This part takes current from the flat minus end of an AA cell in a toy and presses the cell against a rigid contact at its other end.

It drops from above into a plastic guide, 15 mm high from the cell floor. The guide's slit is 9.0 mm wide and 0.35 mm thick at the floor and opens by 0.6 degrees a side. Two lips leave a 7 mm window toward the cell. The cell's axis is 7.15 mm above the floor. Its end stands 3.2 to 4.5 mm from the slit's back face, for cells 50.5 to 49.2 mm long. At least 1.5 N is needed on the shortest cell, and a cell rammed home must not spoil that pressure.

A lead or fuse leg is soldered on below the floor, through a slot 3.8 x 1.2 mm in 1.4 mm of plastic. Dry indoor use; 120,000 a year.

Contact and spring can be one piece of 0.25 mm spring steel, stamped and folded, then nickel plated for contact and soldering and baked.

The plate rises in the slit and folds over at 15 mm. From there a leaf 6.4 mm wide comes down between the lips with 0.3 mm free on each side. Hanging it from the top gives 8.8 mm of straight spring length within the guide's height. Its round knee slides on the cell as the cell goes in. The program draws the leaf free, as it is stamped, leaning 17 degrees with its knee 5.37 mm from the back face. A 50.3 mm cell presses it back to about 4 degrees, with its knee 3.4 mm from that face. Stamped to the pressed shape, it would miss the shortest cell by 1.1 mm.

A free lean of 15 degrees, with the knee at 5.08 mm, is also too little. Leaf and fold alone would give 3.0 N/mm, but the upper part of the plate is loose in the slit and bends with them, which leaves about 2.35 N/mm. The shortest cell then gets 0.57 x 2.35 = 1.3 N, under the 1.5 N needed. At 17 degrees the estimated force is 0.86 x 2.35 = 2.0 N on the shortest cell and 2.16 x 2.35 = 5.1 N on the longest, to be tested.

The fold stands 2.8 mm from the back face. A rammed cell meets it before the leaf is pressed flat. Barbs 6 mm above the floor are 0.2 mm wider than the slit and hold the part down. The 3.2 mm tail passes the floor and has a 1.2 mm hole for the wire.

The part in build123d (millimetres):

```python
"""Cell contact. The minus contact. Its leaf is drawn free, leaning 17 degrees;
it presses cells from 49.2 to 50.5 long with about 2.0 to 5.1 N, and a cell meets its fold before the leaf can set.
The plate lies flat here: y is the height above the cell floor, and z runs from the slit's back face toward the cell."""

from math import cos, radians, sin, tan
from build123d import *

DRAFT = 0.6
CRUSH = 0.2
CREST = 0.3
STRIP_T, CONTACT_W, CONTACT_H, CONTACT_R = 0.25, 9, 11.5, 0.8
LEAF_W, LEAF_TOP, LEAF_R, LEAF_CROWN, LEAF_L, LEAF_TIP = 6.4, 15, 1, 0.3, 8.8, 1.2
LEAF_LEAN = 17  # when free; a cell 50.3 long presses it back to about 4
LEAF_RETURN = 30
TAIL_W, TAIL_L, TAIL_HOLE_D, TAIL_HOLE_Y = 3.2, 6.5, 1.2, -4.7
BARB_Z = 6
BARB_H = 0.4
LEAF_BENDS = (90, 90 - LEAF_LEAN, LEAF_RETURN)


def polar(radius, angle, centre=(0, 0)):
    return centre[0] + radius * cos(radians(angle)), centre[1] + radius * sin(radians(angle))


def slope(height, angle=DRAFT):
    return height * tan(radians(angle))


def pads(z, places, width, length=None, radius=0):
    """Circles, or rectangles with a length, at those places on the level z."""
    with BuildSketch(Plane.XY.offset(z)) as sketch:
        with Locations(*places):
            if length is None:
                Circle(width / 2)
            elif radius:
                RectangleRounded(width, length, radius)
            else:
                Rectangle(width, length)
    return sketch.sketch


def profile(plane, *corners):
    """A polygon on a plane; a corner's third number rounds it."""
    points = [c[:2] for c in corners]
    if sum(a[0] * b[1] - a[1] * b[0] for a, b in zip(points, points[1:] + points[:1])) < 0:
        points.reverse()
    with BuildSketch(plane) as sketch:
        Polygon(*points, align=None)
        for x, y, radius in (c for c in corners if len(c) > 2):
            fillet(sketch.vertices().sort_by_distance((x, y, 0))[0], radius)
    return sketch.sketch


def mirrored(*corners):
    """The right half of an outline, and then its left half."""
    return [*corners, *((-c[0], *c[1:]) for c in reversed(corners))]


LEAF_ROOT = LEAF_TOP - LEAF_R - STRIP_T
LEAF_RUNS = (LEAF_CROWN, LEAF_L, LEAF_TIP)  # the straight after each bend


def leaf_section():
    """The minus contact's leaf from the side: it rises from the plate, folds over, and comes down to a round knee."""
    centre, heading = (LEAF_ROOT, STRIP_T + LEAF_R), 0
    with BuildSketch(Plane.YZ) as section:
        Polygon((CONTACT_H, 0), (LEAF_ROOT, 0), (LEAF_ROOT, STRIP_T), (CONTACT_H, STRIP_T), align=None)
        for bend, run in zip(LEAF_BENDS, LEAF_RUNS):
            inner, outer = ([polar(r, heading - 90 + bend * k / 2, centre) for k in range(3)] for r in (LEAF_R, LEAF_R + STRIP_T))
            heading += bend
            with BuildLine():
                ThreePointArc(*outer)
                Polyline(outer[2], polar(run, heading, outer[2]), polar(run, heading, inner[2]), inner[2])
                ThreePointArc(*inner[::-1])
                Line(inner[0], outer[0])
            make_face()
            centre = polar(run, heading, centre)
    return section.sketch


def contact_edge():
    """The right half of a contact's plate, with its solder tail and the barb that bites into its guide."""
    half = CONTACT_W / 2
    tip = half + slope(BARB_Z) + CRUSH / 2
    tail = (TAIL_W / 2, -TAIL_L, CONTACT_R), (TAIL_W / 2, 0, STRIP_T)
    barb = (half - 0.1, BARB_Z - 1.5), (tip, BARB_Z - CREST), (tip, BARB_Z), (tip - BARB_H, BARB_Z, STRIP_T)
    return [*tail, (half - 0.1, 0, CONTACT_R), *barb, (tip - BARB_H, CONTACT_H, CONTACT_R)]


def contact_plate():
    with BuildPart() as plate:
        extrude(profile(Plane.XY, *mirrored(*contact_edge())), STRIP_T)
        extrude(pads(0, [(0, TAIL_HOLE_Y)], TAIL_HOLE_D), STRIP_T, mode=Mode.SUBTRACT)
    return plate.part


with BuildPart() as contact:
    add(contact_plate())
    extrude(leaf_section(), LEAF_W / 2, both=True)

result = contact.part
```
